The waist of a reception robot is a visible dark band between its skirt and its chest, and it holds the edges of both. It sits on an 80 mm square aluminium column, over whose open top it can be lowered. Heights are from the floor: the skirt's top edge runs at 938 mm in the middle of the front and climbs to 982 at the sides and back; the chest's lower edge runs at 962 and climbs to 1,018. The body there is about 246 mm wide and 236 deep, and its panels are 2.6 mm thick, split into front and back halves. The panels weigh some 3 kg in all, and the back ones come off for service; each of these has two 3.4 mm screw holes, 60 mm to either side of the middle and 9 mm from its edge at the band. The column stands in the middle of the body and has two M4 threads in its front, 30 mm apart at 1,000 mm. One is needed per robot, 100 a year.

The edges dip at the front and the outline is neither round nor oval, so at 100 a year I print the band in ABS, then fill and paint its visible strip black. No tool would pay for this shape.

The visible strip is 24 mm high in front and 36 at the sides. Above and below it, lips 2.5 mm thick reach 16 mm behind the panels, 0.1 mm under their inner faces, so both panels line up with the band. A print and its paint can use up that 0.1 mm, so the lips stay bare and are sanded wherever they hold a panel off. Four bosses at the back take tapping screws for the rear panels; the front shows none.

A square hub 20 mm high slides down the column with 0.2 mm of play at its sides and back and is held by two M4 screws in its front. Three spokes, 24 by 6 mm, join hub and band at both sides and the back. If they share the panels' 30 N, each bends with 10 N over 72 mm, about 5 MPa.

The model, in build123d:

```python
"""Waist band. A hoop on the column: its lips carry the skirt's top and the chest's lower edge."""

import math
from bisect import bisect
from functools import cache
from build123d import *

TORSO = ((242, 196, -198, 198, 7.5), (285, 188, -190, 190, 6.5), (380, 173, -175, 175, 4.6), (456, 161, -162, 162, 3.6), (532, 148, -149, 149, 3),
         (608, 136, -137, 137, 2.6), (710, 126, -126, 126, 2.3), (805, 122, -120, 120, 2.2), (935, 122, -118, 117, 2.2), (1020, 124, -119, 115, 2.2),
         (1090, 132, -124, 111, 2.3), (1165, 142, -129, 106, 2.4), (1220, 153, -128, 101, 2.35), (1267, 163, -118, 97, 2.2), (1300, 160, -102, 91, 2.1),
         (1325, 132, -84, 83, 2.1), (1347, 99, -64, 72, 2.1), (1363, 68, -48, 60, 2))
HEAD = ((1388, 17, -83, -54, 2), (1395, 30, -91, -36, 2.1), (1410, 43, -97, -12, 2.2), (1440, 58, -103, 32, 2.2), (1475, 70, -106, 68, 2.2),
        (1515, 76, -105, 88, 2.2), (1550, 74, -98, 86, 2.2), (1578, 61, -80, 72, 2.1), (1596, 40, -54, 47, 2), (1605, 13, -20, 14, 2))
SHELL_WALL = 2.6
FORM_DRAFT = 2
BOND = 0.1
RIB_FIRST, RIB_PITCH, RIB_COUNT, RIB_DEPTH = 365, 27, 20, 2.6
BAND_LOW, BAND_HIGH, BAND_SPAN, BAND_LIP = (938, 982), (962, 1018), 115, 16  # edges of the waist band: at the front, at the sides
COLUMN = 80
BAND_HUB_Z = 1000
CLEARANCE = {2: 2.4, 2.5: 2.9, 3: 3.4, 4: 4.5, 5: 5.5, 6: 6.6, 8: 9}
PILOT_HOLE = 2.3
PLAY = 0.2
DOWN = (Align.CENTER, Align.CENTER, Align.MAX)
Y = Vector(0, 1, 0)
Z = Vector(0, 0, 1)
SIDES, HALF_POINTS = (1, -1), 32


def facing(origin, normal, x_dir=None):
    """A place whose +z is the normal."""
    return Plane(origin=origin, x_dir=x_dir, z_dir=normal).location


def within(place, places):
    return [place * p for p in places]


def holes(places, d, depth):
    """Holes that start at each place and run along its -z."""
    with Locations(*places):
        Cylinder(d / 2, depth, align=DOWN, mode=Mode.SUBTRACT)


def bosses(places, d, depth):
    with Locations(*places):
        Cylinder(d / 2, depth, align=DOWN)


def block(x, y, z, mode=Mode.ADD):
    """A box between the given pairs of coordinates."""
    with Locations((min(x), min(y), min(z))):
        Box(abs(x[1] - x[0]), abs(y[1] - y[0]), abs(z[1] - z[0]), align=Align.MIN, mode=mode)


def rounded(plane, width, length, radius, at=(0, 0)):
    with BuildSketch(plane) as sketch:
        with Locations(at):
            if 2 * radius < min(width, length):
                RectangleRounded(width, length, radius)
            else:
                SlotOverall(max(width, length), 2 * radius, rotation=0 if width > length else 90)
    return sketch.sketch


def blend(rows, z):
    """The row at height z, on curves that pass through the given rows and never overshoot them."""
    k = min(max(bisect([r[0] for r in rows], z) - 1, 0), len(rows) - 2)
    rate = lambda i: [(b - a) / (rows[i + 1][0] - rows[i][0]) for a, b in zip(rows[i], rows[i + 1])]
    slope = lambda i: [2 * p * q / (p + q) if p * q > 0 else 0 for p, q in zip(rate(max(i - 1, 0)), rate(min(i, len(rows) - 2)))]
    h = rows[k + 1][0] - rows[k][0]
    t = min(max((z - rows[k][0]) / h, 0), 1)
    past = z - rows[k][0] - t * h
    return [(1 + 2 * t) * (1 - t) ** 2 * a + t * (1 - t) ** 2 * h * p + t * t * (3 - 2 * t) * b + t * t * (t - 1) * h * q + past * (q if t else p)
            for a, b, p, q in zip(rows[k], rows[k + 1], slope(k), slope(k + 1))]


def rib(z, turn):
    """How deep the skirt is drawn in between its ribs, which fade toward the sides."""
    count, fade = (z - RIB_FIRST) / RIB_PITCH, min(max(-math.sin(turn), 0) / 0.6, 1)
    return RIB_DEPTH * math.sin(math.pi * count) ** 2 * fade ** 2 * (3 - 2 * fade) if 0 < count < RIB_COUNT else 0


def skin_point(rows, z, turn):
    """The torso is widest at y = 0, where its halves part, and leans in from there by the draft."""
    _, half, front, back, n, *widest = blend(rows, z)
    mid = 0 if rows is TORSO else widest[0] if widest else (front + back) / 2
    lean, sunk = (math.tan(math.radians(FORM_DRAFT)), rib(z, turn)) if rows is TORSO else (0, 0)
    c, s = math.cos(turn), math.sin(turn)
    r = (abs(c) ** n + abs(s) ** n) ** (-1 / n)
    y = r * s * (back - mid if s > 0 else mid - front)
    return Vector(r * c * (half - lean * abs(y) * abs(r * c) ** 2) - sunk * c, mid + y - sunk * s, z)


def skin_normal(rows, z, turn):
    along = skin_point(rows, z, turn + 1e-3) - skin_point(rows, z, turn - 1e-3)
    return along.cross(skin_point(rows, z + 0.1, turn) - skin_point(rows, z - 0.1, turn)).normalized()


def under_skin(rows, z, turn, wall):
    """The point at height z that lies a wall's thickness under the skin."""
    at, out = z, Vector()
    for _ in range(3 if wall else 0):
        out = skin_normal(rows, at, turn)
        at = z + wall * out.Z
    p = skin_point(rows, at, turn) - out * wall
    return Vector(p.X, p.Y, z)


def half_section(rows, z, wall, side, count=HALF_POINTS):
    """Points round the front (-1) or back (1) of the torso, closer together at the corners."""
    turns = [math.pi * (k / count + (side < 0)) for k in range(count + 1)]
    points = [under_skin(rows, z, t + math.sin(4 * t) / 12, wall) for t in turns]
    return [Vector(p.X, 0, z) if k in (0, count) else p for k, p in enumerate(points)]


@cache
def body(rows, wall=0, z0=None, z1=None, step=10, side=0):
    """The solid under the skin between two heights: whole, or its front (-1) or back (1) half."""
    z0, z1 = rows[0][0] if z0 is None else z0, rows[-1][0] if z1 is None else z1
    levels, wires, count = max(round((z1 - z0) / step), 4), [], 36
    for k in range(levels + 1):
        share = k / levels - (rows is HEAD) * math.sin(2 * math.pi * k / levels) / 8
        z = z0 + (z1 - z0) * share
        if rows is TORSO:
            halves = [Edge.make_spline(half_section(rows, z, wall, s), parameters=list(range(HALF_POINTS + 1))) for s in ([side] if side else SIDES)]
            wires.append(Wire([halves[0], Edge.make_line(halves[0] @ 1, halves[0] @ 0) if side else halves[1]]))
        else:
            points = [under_skin(rows, z, 2 * math.pi * (i / count + 0.26), wall) for i in range(count)]
            wires.append(Wire([Edge.make_spline(points, periodic=True, parameters=list(range(count + 1)))]))
    return Solid.make_loft(wires)


def on_torso(z, x=None, y=None, side=1):
    """The place on the torso's skin at height z and at x (on the back) or y (on that side); +z points out."""
    low, high = (0, math.pi) if y is None else (-math.pi / 2, math.pi / 2)
    for _ in range(30):
        turn = (low + high) / 2
        p = skin_point(TORSO, z, turn)
        low, high = (turn, high) if (p.X > x if y is None else p.Y < y) else (low, turn)
    turn = turn if side > 0 else math.pi - turn
    out = skin_normal(TORSO, z, turn)
    return facing(skin_point(TORSO, z, turn), out, Z.cross(out))


BAND_SCREWS = [facing((s * 15, -COLUMN / 2, BAND_HUB_Z), -Y) for s in SIDES]
LIP_OUT, LIP_IN, LIP_SCREW_X = SHELL_WALL + BOND, 2 * SHELL_WALL, 60
SKIRT_SCREWS = [on_torso(BAND_LOW[1] - 9, x=s * LIP_SCREW_X) for s in SIDES]
CHEST_SCREWS = [on_torso(BAND_HIGH[1] + 9, x=s * LIP_SCREW_X) for s in SIDES]


def torso(wall, z0, z1):
    return body(TORSO, wall, z0, z1, 8)


def band_edge(heights, to, shift=0):
    """Seen from the front: all between an edge of the waist band, which dips in the middle, and the height 'to'."""
    low, high = heights[0] + shift, heights[1] + shift
    knee = (0.84 * BAND_SPAN, low + 0.84 * (high - low))
    with BuildSketch(Plane.XZ) as region:
        with BuildLine():
            dip = TangentArc((0, low), knee, tangent=(1, 0))
            TangentArc(knee, (BAND_SPAN, high), tangent=dip % 1)
            Polyline((BAND_SPAN, high), (250, high), (250, to), (0, to))
            mirror(about=Plane.YZ)
        make_face()
    return region.sketch


def cut_at_band(heights, to, shift):
    extrude(band_edge(heights, to, shift), 250, dir=-Y, mode=Mode.SUBTRACT)
    block((-250, 250), (0, 250), (heights[1] + shift, to), Mode.SUBTRACT)


low, high, hub = BAND_LOW[0] - BAND_LIP - 4, BAND_HIGH[1] + BAND_LIP + 4, COLUMN + 2 * PLAY
with BuildPart(mode=Mode.PRIVATE) as lips:
    add(torso(LIP_OUT, low, high))
    cut_at_band(BAND_LOW, 900, -BAND_LIP)
    cut_at_band(BAND_HIGH, 1100, BAND_LIP)
with BuildPart(mode=Mode.PRIVATE) as room:
    add(torso(LIP_IN, low - 1, high + 1))
    block((-200, 200), (4, 28), (BAND_HUB_Z - 10, BAND_HUB_Z - 4), Mode.SUBTRACT)  # spokes
    block((-12, 12), (0, 200), (BAND_HUB_Z - 10, BAND_HUB_Z - 4), Mode.SUBTRACT)
with BuildPart() as band:
    add(torso(0, low + 1, high - 1))
    cut_at_band(BAND_LOW, 900, 0)
    cut_at_band(BAND_HIGH, 1100, 0)
    add(lips.part)
    add(room.part, mode=Mode.SUBTRACT)
    extrude(rounded(Plane.XY.offset(BAND_HUB_Z - 10), hub + 10, hub + 10, 11), 20)
    extrude(rounded(Plane.XY.offset(BAND_HUB_Z - 10), hub, COLUMN + PLAY, 6, (0, PLAY / 2)), 20, mode=Mode.SUBTRACT)
    holes(within(Pos(0, -6), BAND_SCREWS), CLEARANCE[4], 6)
    bosses([p * Pos(0, 0, -LIP_OUT - 1) for p in SKIRT_SCREWS + CHEST_SCREWS], 8, 10)
    holes([p * Pos(0, 0, -1) for p in SKIRT_SCREWS + CHEST_SCREWS], PILOT_HOLE, 14)

result = band.part
```
